- Two of these hold a hydraulic oil tank on the upright guard plate of a forestry carrier.
- Tank: welded steel, 180 mm wide and 120 deep, with 7.5 mm corner radii, about 15 kg when full. It must come off for repair.
- Datum: the tank's upright centreline on the guard's face.
- Guard holes for M6 screws: 103 mm to one side and 102 to the other, in two rows 231 mm apart. The nuts sit on the tank's side.
- On the 102 mm side the guard's edge is welded to an upright tube, 28 mm thick. Its near side is 113 mm from the datum, and it stands 11.5 mm proud of the guard's face.
- Rough ground shakes the tank at up to 5 g.
- Wet, with oil about. 200 a year.

The shaking decides the thickness. At 5 g the tank pulls with about 750 N. Straight off the guard, that is about 190 N at each of the four screws. An upright jolt acts 63 mm out, over rows 231 mm apart, and draws on each upper screw with only 100 N.

A flat strip of S355, 30 × 3 mm, is enough: with 20 mm from screw to the tank's flat side, it bends to about 85 MPa. It is welded across the tank's back before painting, so no hole goes through the tank's wall.

The strip is 225 mm long and reaches past the tank on both sides, with a 6.6 mm hole 10 mm from each end. The nuts stand clear of the tank's sides there, and a spanner gets to them. On the 102 mm side the strip ends only 1 mm short of the guard's tube. A weld bead in that corner would hold the strip off the guard, so beside the strips the guard must be welded to its tube from the back only. Laser cutting gives outline, holes and 4 mm corners in one go.

CAD program (FreeCAD, mm):

```python
"""Tank strap.

u points from the guard to the tank, y to the carrier's left and w up. y counts from the carrier's middle:
the tank's centreline is at y = 335, and the guard's face at u = -1.5. w = 0 is the strip's own middle;
only the w in TANK_BOLTS counts from the carrier's deck.
"""

import FreeCAD as App
import Part
from FreeCAD import Vector
import math

CLEAR = {5: 5.5, 6: 6.6, 8: 9, 10: 11, 12: 13.5, 16: 17.5}
TANK_BOLTS = [(y, w) for y in (232, 437) for w in (110, 341)]
U = Vector(1, 0, 0)


def oblong(x0, x1, y0, y1, r):
    """A rectangle with rounded corners, drawn in (y, w) at u = 0."""
    k = r * (1 - math.sqrt(0.5))

    def p(y, w):
        return Vector(0, y, w)

    edges = [
        Part.LineSegment(p(x0 + r, y0), p(x1 - r, y0)),
        Part.Arc(p(x1 - r, y0), p(x1 - k, y0 + k), p(x1, y0 + r)),
        Part.LineSegment(p(x1, y0 + r), p(x1, y1 - r)),
        Part.Arc(p(x1, y1 - r), p(x1 - k, y1 - k), p(x1 - r, y1)),
        Part.LineSegment(p(x1 - r, y1), p(x0 + r, y1)),
        Part.Arc(p(x0 + r, y1), p(x0 + k, y1 - k), p(x0, y1 - r)),
        Part.LineSegment(p(x0, y1 - r), p(x0, y0 + r)),
        Part.Arc(p(x0, y0 + r), p(x0 + k, y0 + k), p(x0 + r, y0)),
    ]
    return Part.Face(Part.Wire([e.toShape() for e in edges]))


def plate(sketch, t):
    return sketch.translated(U * (-t / 2)).extrude(U * t)


def holes(d, spots, t):
    return [Part.makeCylinder(d / 2, t + 2, Vector(-t / 2 - 1, y, w), U) for y, w in spots]


part = plate(oblong(TANK_BOLTS[0][0] - 10, TANK_BOLTS[2][0] + 10, -15, 15, 4), 3)
part = part.cut(holes(CLEAR[6], [(y, 0) for y, _ in TANK_BOLTS[::2]], 3))

result = part
Part.show(result)
```
